- Two of these, alike, mesh at 90 degrees and pass the drive at 1:1 between two crossing shafts.
- All distances run along the gear's own axis from the point where the axes cross.
- Shaft: 4.995 mm diameter, ending 5.5 mm from the crossing. It has a flat 1.5 mm from its axis, 4 mm long, centred at 9.7 mm.
- Behind the gear, at 12.7 mm, is the face of a ball bearing. Its inner ring, 6.8 mm outside, turns with the shaft and takes the thrust. Its outer ring stands still in the same plane, out to 12.6 mm diameter, and must not be touched.
- A fixed plate lies 7.25 mm from the axis.
- Torque 0.1 N·m, either way, up to 3,000 rpm. The teeth run open, with grease, in clean dry rooms.
- Play of the pair: at most 1.2 degrees.
- The gear must be able to shift slightly along the shaft before it is locked.
- Yearly need: 3,000.

The plate 7.25 mm from the axis limits the gear, so I take 24 teeth of module 0.55. They measure 14.0 mm over the tips and clear the plate by 0.26 mm. The face is 3 mm wide, just under a third of the cone distance.

At 0.1 N·m the tooth force is 100 / 5.54 = 18 N, and the root at the small end sees about 54 MPa. Free-cutting brass carries that and machines quickly. The blank is turned, tapped and reamed, then the teeth are milled on a dividing head. The front face is sunk so that the cutter runs out freely.

A boss 6.5 mm across and 0.3 mm high touches only the inner ring. The 11.5 mm hub has an M3 hole 3 mm from the boss face, over the shaft's flat. Its 3.25 mm wall gives a set screw about six threads.

The gaps are cut for 0.1 mm backlash, or 0.87 degrees. Wear is to be tested.

The part in CadQuery (millimetres):

```python
"""Mitre gear. Its axis is z: the face of the boss lies at z = 0, and the axes cross at z = MOUNT, 12.7."""

import cadquery as cq
from math import acos, cos, pi, radians, sin, tan

LEG = 36
LEG_T = 9
EDGE = 0.2  # edge break
AXIS_AT = (LEG + LEG_T) / 2  # from the crossing of the axes to the outer face of the wall, LEG_T thick, that holds the bearing
BORE = 5
FLANGE_T = 0.8
MODULE = 0.55
TEETH = 24
PRESSURE_ANGLE = radians(20)
PITCH_ANGLE = radians(45)
FACE_WIDTH = 3
BACKLASH = 0.1  # of the pair
ADDENDUM = MODULE
DEDENDUM = 1.25 * MODULE
FORM_ANGLE = radians(12)  # pressure angle at the foot of the involute: the mating tip bears no lower
ROOT_W = 0.5
CONE = MODULE * TEETH / 2 / sin(PITCH_ANGLE)  # from the apex to the large end
TOE = 1 - FACE_WIDTH / CONE  # the small end, as a share of the large end
MOUNT = AXIS_AT - LEG_T - FLANGE_T  # from the face of the boss to the apex; held to 0.02, it sets the backlash
HUB_D = 11.5
BOSS_D = 6.5  # behind the hub, bears on the inner ring only
BOSS_H = 0.3
BORE_CHAMFER = 0.4
SCREW_D = 3
SCREW_AT = 3  # from the face of the boss


def on_cone(share, height):
    """(r, z) on the gear, at a share of the cone distance and a large-end height over the pitch cone."""
    r = CONE * sin(PITCH_ANGLE) + height * cos(PITCH_ANGLE)
    below_apex = CONE * cos(PITCH_ANGLE) - height * sin(PITCH_ANGLE)
    return share * r, MOUNT - share * below_apex


CROWN = on_cone(1, ADDENDUM)
TOE_TIP = on_cone(TOE, ADDENDUM)
DISH = on_cone(TOE, -DEDENDUM - MODULE / 2)  # rim of the sunk front face
HUB_L = CROWN[1] - (CROWN[0] - HUB_D / 2) * tan(PITCH_ANGLE)
BACK_R = CONE * tan(PITCH_ANGLE)  # pitch radius on the back cone
BASE_R = BACK_R * cos(PRESSURE_ANGLE)


def flank(angle):
    """(half width of the gap, height over the pitch cone) on the back cone, where the involute has that pressure angle."""
    radius = BASE_R / cos(angle)
    half = (pi * MODULE + BACKLASH) / 4 / BACK_R + tan(angle) - angle - tan(PRESSURE_ANGLE) + PRESSURE_ANGLE
    return radius * sin(half), radius * cos(half) - BACK_R


def make_tooth_gap():
    """One gap, on +x, tapering toward the apex and running out at both ends."""
    past_tip = acos(BASE_R / (BACK_R + 1.2 * ADDENDUM))
    side = [flank(FORM_ANGLE + (past_tip - FORM_ANGLE) * k / 5) for k in range(6)]
    root = (ROOT_W / 2, -DEDENDUM)
    sections = []
    for share in (TOE - 0.1, 1.1):
        r, z = on_cone(share, 0)
        plane = cq.Plane(origin=(r, 0, z), xDir=(0, -1, 0), normal=(-sin(PITCH_ANGLE), 0, cos(PITCH_ANGLE)))
        right = [(share * w, share * h) for w, h in side]
        left = [(-x, y) for x, y in reversed(right)]
        section = (
            cq.Workplane(plane)
            .moveTo(-share * root[0], share * root[1])
            .lineTo(share * root[0], share * root[1])
            .lineTo(*right[0])
            .spline(right[1:], includeCurrent=True)
            .lineTo(*left[0])
            .spline(left[1:], includeCurrent=True)
            .close()
        )
        sections.append(section.val())
    return cq.Solid.makeLoft(sections, True)


gap = make_tooth_gap()
gaps = cq.Workplane("XY").polarArray(0, 0, 360, TEETH).eachpoint(lambda loc: gap.moved(loc))

screw_hole = cq.Workplane("YZ").center(0, SCREW_AT).circle(SCREW_D / 2).extrude(HUB_D)  # tapped M3

gear = (
    cq.Workplane("XZ")
    .polyline([
        (BORE / 2, EDGE), (BORE / 2 + EDGE, 0), (BOSS_D / 2, 0), (BOSS_D / 2, BOSS_H),
        (HUB_D / 2 - EDGE, BOSS_H), (HUB_D / 2, BOSS_H + EDGE), (HUB_D / 2, HUB_L),
        CROWN, TOE_TIP, DISH, (BORE / 2 + BORE_CHAMFER, DISH[1]), (BORE / 2, DISH[1] - BORE_CHAMFER),
    ])
    .close()
    .revolve(360, (0, 0, 0), (0, 1, 0))
    .cut(gaps)
    .cut(screw_hole)
)

result = gear
```
